Two sloping clear struts brace a winch post in an exhibit. Their lower ends need something to hold them to a pair of timber legs. The datum is the floor and the middle between the legs.

- The legs are 50 mm wide, centred at ±125 mm, with flush front faces.
- The struts are 5 mm sheets standing on edge, centred at ±27.5 mm. Each has a slot 5.6 mm wide, just in front of the legs' faces, that is open at the bottom and ends 189 mm up.
- Each strut presses up to 10 N back toward the legs and 10 N down.
- The top of a box below is 105 mm up, and its lid must lift by 12 mm.
- The part should be as clear as the struts and stay off the legs' outer sides.
- Four a year, used indoors.

The struts' slots call for a 5 mm sheet across the legs, slotted from above to make halving joints. Clear acrylic matches them, and a laser cuts outline, slots and holes in one pass.

The strip is 300 × 42 mm, flush with the legs' outer sides. Its middle lies 189 mm up, so its own two slots, 5.6 mm wide and 21 mm deep, meet the ends of the struts' slots. The struts then press down into closed slot bottoms. The 0.6 mm of play takes thick sheet, and adhesive fills it.

The weak section is the 21 mm left under each slot. The backward push gives 10 × 72.5 = 725 N mm there, or 8 MPa, which acrylic carries. One 4 mm hole at each leg takes a 3.5 mm pan-head screw; a countersunk head would wedge the sheet and could crack it. Without these two holes the strip couldn't be screwed to the legs. They lie at ±125 mm, on the legs' centre lines, and halfway up the strip. The lower edge is at 168 mm, 63 mm above the box.

CAD program (build123d, mm):

```python
"""Low strip, drawn flat about its middle, which stands 189 mm above the floor: y is up, z away from the legs."""

import math
from collections import defaultdict
from build123d import *

T = 50                      # planed pine, square
HALF = T / 2
SHEET = 5
SHEET_SLOT = 5.6
ROOT2 = math.sqrt(2)
TOWER_H = 2400
POST_R = 550                # axis to a post's centre, along the diagonal
LOW_POST, HIGH_POST = TOWER_H - 2 * T, TOWER_H - T
RAIL_R = 400                # centre lines
LOWER_RAIL_Z, UPPER_RAIL_Z = 75, 405
TIE_R = 263
KNEE_LEAN, KNEE_RISE = 26.5, 435
POST_EYE_Z = 1620
EYE_R, EYE_WIRE, EYE_STAND, EYE_THREAD = 18, 4.2, 33, 25
PORTAL_R, PORTAL_S, PORTAL_H = 775, 125, 1095
PORTAL_OUT = PORTAL_R + HALF
PORTAL_GAP = 2 * PORTAL_S - T
MOTOR_POST_R, MOTOR_POST_H = 1295, 1318
MOTOR_POST_IN, MOTOR_POST_OUT = MOTOR_POST_R - HALF, MOTOR_POST_R + HALF
BASE_OUT, BASE_IN = 1670, 1240
BASE_LEFT, BASE_RIGHT = -180, 440
SHORT_STUB, LONG_STUB = 200, 210
SCREEN_POST_H = 1860
BACK_BRACE_LEAN, BACK_BRACE_RISE = 26, 553
SIDE_BRACE_LEAN, SIDE_BRACE_RISE = 25, 525
LOW_STRIP_H = 42
ANGLE_T = 3
ANGLE_LEG = 20
ANGLE_END = 8
ANGLE_HOLE = ANGLE_LEG - ANGLE_END
PCB = 1.6
LOW_STANDOFF = 10
LEAD_CLIP_T = 6
LEAD_CLIP_SCREW = 13
CARRIER_Z, CARRIER_D, CARRIER_HOLE, STEER_R = 1450, 72, 4, 30
HOOK_ANGLES = (-45, 22.5, 0)                                    # where the cords' holes lie round the carrier, in degrees
PEN_BOARD_HOLES = [(0, -9.5), (0, 9.5)]
PEN_BOARD_Z = CARRIER_Z - SHEET / 2 - LOW_STANDOFF
RING_R, RING_WIRE, CERAMIC_R, CERAMIC_WIRE = 8, 1.6, 6.5, 3
ROCK_Z = LOW_POST - EYE_STAND - EYE_R                           # the crown eye's wire, on which the ring rocks
RING_Z = ROCK_Z + (EYE_WIRE + RING_WIRE) / 2 + 0.1 - RING_R
CERAMIC_Z = RING_Z - RING_R + (RING_WIRE + CERAMIC_WIRE) / 2 + 0.1 - CERAMIC_R
CORD_D = 0.6
SCREWS = {
    "Frame screw": ("WOOD 5x90", 5, 90, 5.5, 3.2, 10.4),
    "Mitre screw": ("WOOD 4x40", 4, 40, 4.5, 2.8, 8.4),
    "Plate screw": ("TAPPING 3.5x19", 3.5, 19, 4, 2.6, 0),
    "Head screw": ("TAPPING 3.5x32", 3.5, 32, 4, 2.4, 0),
    "Box screw": ("TAPPING 2.9x13", 2.9, 13, 3.6, 2.5, 0),
    "Computer screw": ("TAPPING 2.2x6.5", 2.2, 6.5, 2.7, 1.9, 0),
    "Supply screw": ("ISO7380 M3x6", 3, 6, 3.6, 0, 0),
    "Pen screw": ("ISO7380 M3x6", 3, 6, 3.6, 0, 0),
    "Short screw": ("ISO7380 M3x8", 3, 8, 3.6, 0, 0),
    "Bracket screw": ("ISO7380 M3x10", 3, 10, 3.6, 0, 0),
    "Long screw": ("ISO7380 M3x12", 3, 12, 3.6, 0, 0),
    "Ladder screw": ("ISO7380 M3x16", 3, 16, 3.6, 0, 0),
    "Bezel screw": ("ISO7380 M3x20", 3, 20, 3.6, 0, 0),
    "Pulley screw": ("ISO7380 M3x20", 3, 20, 3.6, 0, 0),
    "Tie screw": ("ISO4762 M3x45", 3, 45, 3.2, 0, 0),
}
SCREW_PAIR, MITRE_PAIR, MITRE_GRIP = 10, 12, 14     # off a bar's centre line; wood under a mitre screw's head
BRACE_SCREWS = (100, 40)                            # from a brace's tip, and from its toe
PILOT_OVER = 2                                      # past a screw's tip
OUT, SIDE, UP = Vector(1, 0, 0), Vector(0, 1, 0), Vector(0, 0, 1)
ON = (Align.CENTER, Align.CENTER, Align.MIN)


def sin(degrees):
    return math.sin(math.radians(degrees))


def cos(degrees):
    return math.cos(math.radians(degrees))


def tan(degrees):
    return math.tan(math.radians(degrees))


PLACES = defaultdict(list)      # piece: the places of its copies
WHERE = {}                      # copy: its place
HOLES = defaultdict(dict)       # piece: its screw holes, in its own coordinates
JOINS, ORDER = [], []


def placed(origin, x, z):
    return Plane(origin=origin, x_dir=x, z_dir=z).location


def point_in(place, point):
    return (place * Pos(point)).position


def way_in(place, way):
    return point_in(place, way) - place.position


def listed(vector):
    return [round(v, 4) for v in vector]


def piece_of(copy):
    return copy.rpartition("-")[0]


class Bench:
    """Puts copies and screws in one frame, and notes the steps and the holes that they need."""

    def __init__(self, frame, steps=ORDER):
        self.frame, self.steps = frame, steps

    def at(self, place):
        return Bench(self.frame * place, self.steps)

    def aside(self, place=Location()):
        return Bench(self.frame * place, [])

    def copy(self, piece, place=Location()):
        PLACES[piece].append(self.frame * place)
        name = f"{piece}-{len(PLACES[piece])}"
        WHERE[name] = PLACES[piece][-1]
        return name

    def step(self, copies, way, travel):
        self.steps.append({"put": list(copies), "from": listed(way_in(self.frame, way)), "travel": travel})

    def put(self, piece, place=Location(), way=UP, travel=60):
        name = self.copy(piece, place)
        self.step([name], way, travel)
        return name

    def put_group(self, name, group, way, travel):
        self.steps.append({"group": name, "steps": group.steps})
        self.step(["@" + name], way, travel)

    def hole(self, copy, at, way, d, depth, **more):
        own = WHERE[copy].inverse() * self.frame
        at, way = listed(point_in(own, at)), listed(way_in(own, way))
        if "through" in more and "countersink" not in more and way[2] < -0.99:
            at, way = [at[0], at[1], round(at[2] - depth, 4)], [0, 0, 1]
        key = tuple(round(v, 1) + 0 for v in at + way)
        HOLES[piece_of(copy)][key] = {"at": at, "along": way, "d": d, "depth": depth, **more}

    def screw(self, kind, heads, way, through, into, pilot=None, nut=None):
        """through: (copy, thickness) for each piece under the head; None for one that has its opening."""
        _, d, length, clear, usual_pilot, sink = SCREWS[kind]
        names, nuts = [], []
        for head in map(Vector, heads):
            grip = 0
            for copy, thickness in through:
                if copy:
                    self.hole(copy, head + way * grip, way, clear, thickness, through=True, **({"countersink": sink} if sink else {}))
                grip += thickness
            if into:
                self.hole(into, head + way * grip, way, pilot or usual_pilot, length - grip + PILOT_OVER)
            if nut:
                nuts.append(self.copy(nut, Plane(origin=head + way * grip, z_dir=way).location))
            names.append(self.copy(kind, Plane(origin=head, z_dir=-way).location))
        self.step(names, -way, length + 2)
        if nut:
            self.step(nuts, way, length)

    def butt(self, face, way, bar, end, lean=1):
        """Two screws on a diagonal, through one bar into the end of another."""
        a, b = (v for v in (OUT, SIDE, UP) if abs(v.dot(way)) < 0.5)
        self.screw("Frame screw", [Vector(face) + (a + b * lean) * i * SCREW_PAIR for i in (-1, 1)], way, [(bar, T)], end)

    def pan(self, heads, way, sheet, timber, thick=SHEET):
        self.screw("Plate screw", heads, way, [(sheet, thick)], timber)

    def eye(self, at, way, plane, timber):
        self.hole(timber, Vector(at), -way, 2.6, EYE_THREAD + PILOT_OVER)
        return self.put("Screw eye", placed(at, plane, way), way, EYE_THREAD + 5)

    def clip(self, at, toward_screw, up, timber):
        self.put("Lead clip", placed(at, toward_screw, up), up, 15)
        self.pan([Vector(at) + toward_screw * LEAD_CLIP_SCREW + up * LEAD_CLIP_T], -up, None, timber, LEAD_CLIP_T)

    def angle(self, piece, corner, foot, up):
        return self.put(piece, placed(corner, foot, up), (foot + up).normalized(), 15)

    def angle_to_wood(self, corner, foot, up, timber):
        self.screw("Plate screw", [Vector(corner) + foot * ANGLE_HOLE + up * ANGLE_T], -up, [(None, ANGLE_T)], timber)

    def angle_to_sheet(self, corner, leg, away, sheets, height=ANGLE_HOLE, thick=SHEET):
        grip = thick * len(sheets)
        self.screw("Bracket screw" if grip == SHEET else "Ladder screw", [Vector(corner) + leg * height - away * grip], away, [(s, thick) for s in sheets], None)


def join(how, copy, *others):
    JOINS.extend([copy, other, how] for other in others)


def brace_length(lean, rise):
    """Along a brace's centre line, from its foot to the face of the post."""
    return rise / cos(lean) - HALF * tan(lean) - HALF / tan(lean)


def brace_place(post_face, toward, up, lean, rise):
    """post_face: where the post's face meets the plane that the brace stands on."""
    foot = Vector(post_face) - toward * brace_length(lean, rise) * sin(lean)
    return placed(foot, toward * cos(lean) - up * sin(lean), toward * sin(lean) + up * cos(lean))


def brace_screws(bench, brace, post_face, toward, up, lean, rise, post, bar=None):
    post_face = Vector(post_face)
    bench.screw("Frame screw", [post_face + toward * T + up * (rise - BRACE_SCREWS[0])], -toward, [(post, T)], brace)
    if bar:
        bench.screw("Frame screw", [post_face - toward * (rise * tan(lean) - BRACE_SCREWS[1]) - up * T], up, [(bar, T)], brace)


def mitre_half(centre):
    """Half the centre line of a bar that is mitred between two diagonal timbers."""
    return centre - HALF * ROOT2


STATIONS = [Rot(0, 0, 90 * k - 90) for k in range(4)]       # front, right, rear, left
CORNERS = [Rot(0, 0, 90 * k - 135) for k in range(4)]       # corner k lies 45 degrees clockwise of station k, seen from above


def lay_tower():
    sides, diagonals = [Bench(f) for f in STATIONS], [Bench(f) for f in CORNERS]
    tops = [HIGH_POST, LOW_POST] * 2
    posts = [b.put("High post" if top == HIGH_POST else "Low post", Pos(POST_R, 0, 0)) for b, top in zip(diagonals, tops)]

    def mitred(k, piece, centre, z, heights, ends):
        bar = sides[k].put(piece, placed((centre, 0, z), OUT, SIDE), OUT, 80)
        for i, end in zip((-1, 1), ends):
            s = i * (mitre_half(centre) + HALF - MITRE_GRIP)
            sides[k].screw("Mitre screw", [(centre + HALF, s, z + h) for h in heights], -OUT, [(bar, MITRE_GRIP)], end)
        return bar

    rails = [[mitred(k, piece, RAIL_R, z, (-MITRE_PAIR, MITRE_PAIR), (posts[k], posts[(k + 1) % 4])) for k in range(4)]
             for piece, z in (("Lower rail", LOWER_RAIL_Z), ("Upper rail", UPPER_RAIL_Z))]
    beams, knees = {}, {}
    for first, beam, knee in ((1, "Lower beam", "Low knee brace"), (0, "Upper beam", "High knee brace")):
        top = tops[first]
        beams[first] = beams[first + 2] = diagonals[first].put(beam, placed((0, 0, top + HALF), UP, OUT))
        for k in (first, first + 2):
            diagonals[k].butt((POST_R, 0, top + T), -UP, beams[k], posts[k])
            root = ((POST_R - HALF, 0, top), OUT, -UP, KNEE_LEAN, KNEE_RISE)
            knees[k] = diagonals[k].put(knee, brace_place(*root), SIDE, 70)
            brace_screws(diagonals[k], knees[k], *root, posts[k], beams[k])
    diagonals[0].butt((0, 0, TOWER_H), -UP, beams[0], beams[1])
    seats = [knees[0], beams[1], knees[2], beams[3]]
    ties = [mitred(k, "Crown tie", TIE_R, LOW_POST + HALF, (0,), (seats[k], seats[(k + 1) % 4])) for k in range(4)]
    diagonals[0].eye((0, 0, LOW_POST), -UP, OUT, beams[1])
    for k in range(4):
        diagonals[k].eye((POST_R - HALF, 0, POST_EYE_Z), -OUT, SIDE, posts[k])
        sides[k].eye((RAIL_R, 0, UPPER_RAIL_Z + HALF), UP, OUT, rails[1][k])
    return rails[0], ties


RAIL_BEND = Vector(RAIL_R, 0, UPPER_RAIL_Z + HALF + EYE_STAND + EYE_R - (EYE_WIRE + CORD_D) / 2)
POST_BEND = Vector(1, -1, 0).normalized() * (POST_R - HALF - EYE_STAND) + Vector(0, EYE_R - (EYE_WIRE + CORD_D) / 2, POST_EYE_Z)
CROWN_BEND = UP * (CERAMIC_Z - CERAMIC_R + (CERAMIC_WIRE + CORD_D) / 2)
BENDS = [POST_BEND, CROWN_BEND, RAIL_BEND]
HOOK_R = (STEER_R + CARRIER_HOLE / 2 + CARRIER_D / 2) / 2
HOOKS = [Vector(HOOK_R * cos(a), HOOK_R * sin(a), CARRIER_Z) for a in HOOK_ANGLES]
SPRING_WAYS = [(bend - hook).normalized() for bend, hook in zip(BENDS, HOOKS)]


def lay_carrier():
    b, between_stations = Bench(Location()), Vector(-1, 0.6, 0).normalized()
    ceramic = b.put("Cord ring", CORNERS[0] * Pos(0, 0, CERAMIC_Z) * Rot(90, 0, 0), -UP, 30)
    ring = b.copy("Crown ring", CORNERS[0] * Pos(0, 0, RING_Z) * Rot(0, 90, 0))
    ORDER.append({"put": [ring], "in_place": "opened"})
    join("linked", ring, ceramic)
    g = b.aside(Rot(0, 0, 45))
    disc = g.put("Carrier disc", Rot(0, 0, -45) * Pos(0, 0, CARRIER_Z - SHEET / 2))
    first = {piece: len(places) for piece, places in PLACES.items()}
    g.step([g.copy("Low standoff", Pos(x, y, PEN_BOARD_Z)) for x, y in PEN_BOARD_HOLES], -UP, 20)
    g.screw("Bracket screw", [(x, y, CARRIER_Z + SHEET / 2) for x, y in PEN_BOARD_HOLES], -UP, [(disc, SHEET)], None)
    pen = g.aside(Pos(0, 0, PEN_BOARD_Z) * Rot(180, 0, 0))
    board = pen.put("Pen board")
    join("solder", pen.put("Pen LED", Pos(0, 0, PCB), UP, 10), board)
    g.put_group("pen", pen, -UP, 20)
    g.screw("Pen screw", [(x, y, PEN_BOARD_Z - PCB) for x, y in PEN_BOARD_HOLES], UP, [], None)
    b.put_group("carrier", g, between_stations, 100)
    springs = [b.copy("Cord spring", frame * placed(hook, UP.cross(way), way)) for frame in STATIONS for hook, way in zip(HOOKS, SPRING_WAYS)]
    ORDER.append({"put": springs, "in_place": "opened"})
    join("linked", disc, *springs)
    return [ring, ceramic], [disc, *(f"{piece}-{n + 1}" for piece, places in PLACES.items() for n in range(first.get(piece, 0), len(places)))]


BENCHES = [Bench(frame) for frame in STATIONS]
RAILS, TIES = lay_tower()
RING_BODY, CARRIER_BODY = lay_carrier()


def screw_holes(piece):
    """Clearance holes, countersinks and pilots for the screws that the layout gives this piece."""
    for hole in HOLES[piece].values():
        d, over = hole["d"], hole["d"] * hole.get("through", 0)
        with Locations(Plane(origin=hole["at"], z_dir=hole["along"])):
            with Locations((0, 0, -d)):
                Cylinder(d / 2, d + hole["depth"] + over, align=ON, mode=Mode.SUBTRACT)
            if sink := hole.get("countersink"):
                Cone(sink / 2, d / 2, (sink - d) / 2, align=ON, mode=Mode.SUBTRACT)


def brace_cuts(lean, rise):
    return 0, brace_length(lean, rise), lean, lean - 90


def mitre_cuts(centre):
    return -mitre_half(centre), mitre_half(centre), -45, 45


BARS = {
    "Low post": (0, LOW_POST, 0, 0),
    "High post": (0, HIGH_POST, 0, 0),
    "Lower rail": mitre_cuts(RAIL_R),
    "Upper rail": mitre_cuts(RAIL_R),
    "Lower beam": (-POST_R - HALF, POST_R + HALF, 0, 0),
    "Upper beam": (-POST_R - HALF, POST_R + HALF, 0, 0),
    "Low knee brace": brace_cuts(KNEE_LEAN, KNEE_RISE),
    "High knee brace": brace_cuts(KNEE_LEAN, KNEE_RISE),
    "Crown tie": mitre_cuts(TIE_R),
    "Portal foot": (-PORTAL_GAP / 2, PORTAL_GAP / 2, 0, 0),
    "Portal crosspiece": (-PORTAL_GAP / 2, PORTAL_GAP / 2, 0, 0),
    "Left upright": (0, PORTAL_H, 0, 0),
    "Right upright": (0, PORTAL_H, 0, 0),
    "Floor beam": (0, MOTOR_POST_IN - PORTAL_OUT, 0, 0),
    "Motor post": (0, MOTOR_POST_H, 0, 0),
    "Back bar": (0, BASE_RIGHT - BASE_LEFT, 0, 0),
    "Short side bar": (0, BASE_OUT - MOTOR_POST_OUT - 2 * T, 0, 0),
    "Long side bar": (0, BASE_OUT - T - BASE_IN, 0, 0),
    "Short stub": (0, SHORT_STUB, 0, 0),
    "Long stub": (0, LONG_STUB, 0, 0),
    "Screen post": (0, SCREEN_POST_H - T, 0, 0),
    "Back brace": brace_cuts(BACK_BRACE_LEAN, BACK_BRACE_RISE),
    "Side brace": brace_cuts(SIDE_BRACE_LEAN, SIDE_BRACE_RISE),
}


def bar_outline(piece):
    z0, z1, start, end = BARS[piece]
    return [(-HALF, z0 - HALF * tan(start)), (HALF, z0 + HALF * tan(start)), (HALF, z1 + HALF * tan(end)), (-HALF, z1 - HALF * tan(end))]


def timber(piece, outline=None):
    with BuildPart() as part:
        with BuildSketch(Plane.XZ):
            Polygon(*(outline or bar_outline(piece)), align=None)
        extrude(amount=HALF, both=True)
        screw_holes(piece)
    return part.part


def cut_sheet(piece, sketch, thickness=SHEET):
    with BuildPart() as part:
        extrude(sketch.sketch, amount=thickness, dir=UP)
        screw_holes(piece)
    return part.part


def notch(x, y0, y1):
    """Half of a halving joint."""
    with Locations((x, (y0 + y1) / 2)):
        Rectangle(SHEET_SLOT, abs(y1 - y0), mode=Mode.SUBTRACT)


def copies(piece, shape):
    return [shape.moved(place) for place in PLACES[piece]]


with BuildSketch() as plan:
    Rectangle(2 * PORTAL_S + T, LOW_STRIP_H)
    for i in (-1, 1):
        notch(i * (HALF + SHEET / 2), 0, LOW_STRIP_H / 2)
        with Locations((i * PORTAL_S, 0)):      # for a pan-head screw into the leg
            Circle(SCREWS["Plate screw"][3] / 2, mode=Mode.SUBTRACT)

result = cut_sheet("Low strip", plan)
```
